The underside of a robot's burner head needs a removable hatch that also carries and aims the skin sensors. 120 a year.

Datum: tool flange centre, z up, x toward the burner. The head's case is 96 mm wide, rounded at 48 mm radius about x = 0 on the far side, with its floor at z = −130. The shell above ends at z = −103.6 along the sides and at x = 58.4 across the floor, with a 10.4 mm corner radius between. It offers four bosses with 2.3 mm holes, faces at z = −103.6, at (−29, ±29) and (22, ±41).

The board is 62 x 44 mm with holes 26 x 36 mm apart. Its two sensors look out of its underside, 7 mm either side of the centre line and 24 mm from the hole pattern's middle.

They must see the skin on the burner's axis, x = 110, from 30 mm below the nozzle on. The nozzle is 74 mm across and ends at z = −198. Stay above z = −140. The head is wiped daily.

Aim comes first. With the sensors at x = −30, z = −120, the line of sight to skin at 30 mm passes the near rim 1.5 mm below its edge. But one of the two sensors is a range finder, which measures straight ahead, so the slant counts too. At 54° its beam would meet the nozzle's wall 2.7 mm above that edge, and it would measure the nozzle and not the skin. So the board is slanted by 52° (STAND_OFF = 31): the beam passes 3 mm below the edge and reaches the burner's axis 31 mm below the nozzle. It may spread by no more than 1° to either side, or it still catches the rim.

Two ribs, 8 mm thick, rise from the floor at that slant and end in four posts for 2.9 mm tapping screws. The posts hold the board 4 mm off the roof of a wedge-shaped bay, 29 mm wide, cut into the underside. The sensors look out through two 10.5 mm holes in that roof.

A slanted stand, a bay and a case wall in one piece would need a costly mould for 120 a year. It is printed in PA12, smoothed and painted for wiping.

The wall is 2.5 mm and follows the case, with 0.8 mm to the shell. Four columns bridge that gap with 7 mm pads, so the screws pull solid on solid. Their heads sit deep in 6.2 mm wells. Two small cones stand on the underside.

CAD program (build123d, mm):

```python
"""Sensor hatch."""

import functools
import math
from build123d import *

CLEAR = {2.5: 2.9, 3: 3.4, 4: 4.5, 5: 5.5, 6: 6.6, 8: 9}  # clearance holes, ISO 273 medium
PILOT = {2.9: 2.3, 4.2: 3.3}  # holes for tapping screws
LOBE_X, LOBE_D, LOBE_TOP, LOBE_EDGE = 110, 116, 46, 8
CASE_W, CASE_END, CASE_BOTTOM, CASE_EDGE = 96, 76, -130, 5
HEAD_SEAM, HEAD_WALL, SHELL_GAP, HEAD_BEAD = -50, 2.5, 0.4, 6
NECK_D = 74
NECK_Z = -108
NOZZLE_Z = -135
NOZZLE_END = -198
HATCH_X, HATCH_Z, HATCH_R = 58, -104, 10
HATCH_BOSSES = [(-29, 29), (-29, -29), (22, 41), (22, -41)]
STAND_OFF, EYE_X, EYE_Z = 31, -30, -120  # the board points at the burner's axis, STAND_OFF below the nozzle; at 25 the range finder would meet the nozzle's wall
SENSOR_TILT = round(math.degrees(math.atan2(LOBE_X - EYE_X, EYE_Z - NOZZLE_END + STAND_OFF)))
SENSOR_X = 24
SENSOR_HOLES = (26, 36)
SENSOR_POST = 4
SENSOR_EYES, EYE_D, EYE_BAY = [(0, 7), (0, -7)], 10.5, (8, 29)  # thermal array and range finder; roof and width of the bay that they look out of
HATCH_NUBS = [(-10, 36), (-10, -36)]
NUB_D = 12
NUB_H = 4
BASE = (Align.CENTER, Align.CENTER, Align.MIN)
TOP = (Align.CENTER, Align.CENTER, Align.MAX)


def corners(w, h):
    return [(x * w / 2, y * h / 2) for x in (-1, 1) for y in (-1, 1)]


def outline(points, plane=Plane.XZ):
    """A closed sketch through (u, v); a third number chamfers that corner, or rounds it if negative."""
    with BuildSketch(plane) as sketch:
        Polygon(*[p[:2] for p in points], align=None)
        for u, v, size in (p for p in points if len(p) == 3):
            corner = sketch.vertices().sort_by_distance((u, v, 0))[0]
            chamfer(corner, size) if size > 0 else fillet(corner, -size)
    return sketch.sketch


def holes(points, d, z, depth, mode=Mode.SUBTRACT):
    """Round holes along z, from z up by depth (down, if negative); with Mode.ADD, bosses."""
    with Locations(*[(x, y, min(z, z + depth)) for x, y in points]):
        Cylinder(d / 2, abs(depth), align=BASE, mode=mode)


def bosses(points, d, z, height):
    holes(points, d, z, height, Mode.ADD)


LOBE = Pos(LOBE_X, 0, 0)


def case_plan(inset=0):
    with BuildSketch() as sketch:
        with BuildLine():
            r = CASE_W / 2 - inset
            Polyline((0, -r), (CASE_END - inset, -r), (CASE_END - inset, r), (0, r))
            ThreePointArc((0, r), (-r, 0), (0, -r))
        make_face()
        fillet(sketch.vertices().group_by(Axis.X)[-1], CASE_EDGE - inset)
    return sketch.sketch


@functools.cache
def lobe_body(wall=0):
    r, neck, top, bend = LOBE_D / 2 - wall, NECK_D / 2 - wall, LOBE_TOP - wall, HEAD_SEAM - HEAD_BEAD - 2
    with BuildPart() as body:
        revolve(outline([(0, top), (r, top, wall - LOBE_EDGE), (r, bend - 14 + wall / 2, wall - 34), (neck, NECK_Z + 8 + wall / 2, -22 - wall), (neck, NOZZLE_Z - wall), (0, NOZZLE_Z - wall)]), Axis.Z)
    return body.part


@functools.cache
def head_body(wall=0):
    with BuildPart() as body:
        extrude(Pos(0, 0, -0.5 - wall) * case_plan(wall), CASE_BOTTOM + 0.5 + 2 * wall)
        fillet(body.edges().group_by(Axis.Z)[0] + body.edges().group_by(Axis.Z)[-1], CASE_EDGE - 1 - wall)
        add(LOBE * lobe_body(wall))
    return body.part


def hatch_zone(grow):
    x, z = HATCH_X + grow, HATCH_Z + grow
    with BuildPart() as zone:
        extrude(outline([(-CASE_W, z), (x, z, -HATCH_R - grow), (x, CASE_BOTTOM - 9), (-CASE_W, CASE_BOTTOM - 9)]), CASE_W, both=True)
    return zone.part


SENSORS = Pos(EYE_X, 0, EYE_Z) * Rot(0, -SENSOR_TILT, 0)


def sensor_holes():
    return [(SENSOR_X + x, y) for x, y in corners(*SENSOR_HOLES)]


def eye_bay(wall=0):
    """The wedge in the hatch's underside out of which the sensors look."""
    with BuildPart() as bay:
        with Locations(SENSORS * Pos(EYE_BAY[0] + wall, 0, wall - SENSOR_POST - 2)):
            Box(60, EYE_BAY[1] + 2 * wall, 60, align=(Align.MAX, Align.CENTER, Align.MAX))
    return bay.part


def sensor_stand():
    """Two ribs on the hatch's floor, with the posts of the slanted board."""
    low, high = ((SENSORS * Pos(x, 0, -SENSOR_POST)).position for x in (0, SENSOR_X + SENSOR_HOLES[0] / 2 + 5))
    with BuildPart() as stand:
        for side in (1, -1):
            rib = outline([(low.X, CASE_BOTTOM), (low.X, low.Z), (high.X, high.Z), (high.X + 5, high.Z), (high.X + 5, CASE_BOTTOM)])
            extrude(Pos(0, side * SENSOR_HOLES[1] / 2, 0) * rib, 4, both=True)
        with Locations(*[SENSORS * Pos(x, y, 0) for x, y in sensor_holes()]):
            Cylinder(3.5, SENSOR_POST + 1, align=TOP)
            Cylinder(PILOT[2.9] / 2, 9, align=TOP, mode=Mode.SUBTRACT)
    return stand.part


with BuildPart() as room:
    add(head_body(HEAD_WALL))
    holes(HATCH_BOSSES, 11, CASE_BOTTOM, 40)
    add(eye_bay(2), mode=Mode.SUBTRACT)
with BuildPart() as part:
    add(head_body())
    add(room.part, mode=Mode.SUBTRACT)
    add(hatch_zone(-SHELL_GAP), mode=Mode.INTERSECT)
    bosses(HATCH_BOSSES, 7, HATCH_Z + SHELL_GAP, -2)
    holes(HATCH_BOSSES, 6.2, HATCH_Z - 2.5, -30)
    holes(HATCH_BOSSES, CLEAR[3], HATCH_Z - 3, 4)
    with Locations(*[(x, y, CASE_BOTTOM) for x, y in HATCH_NUBS]):
        Cone(NUB_D / 2 - NUB_H, NUB_D / 2, NUB_H, align=TOP)
    add(sensor_stand())
    add(eye_bay(), mode=Mode.SUBTRACT)
    with Locations(*[SENSORS * Pos(x, y, 0) for x, y in SENSOR_EYES]):
        Cylinder(EYE_D / 2, SENSOR_POST + 3, align=TOP, mode=Mode.SUBTRACT)

result = part.part
```
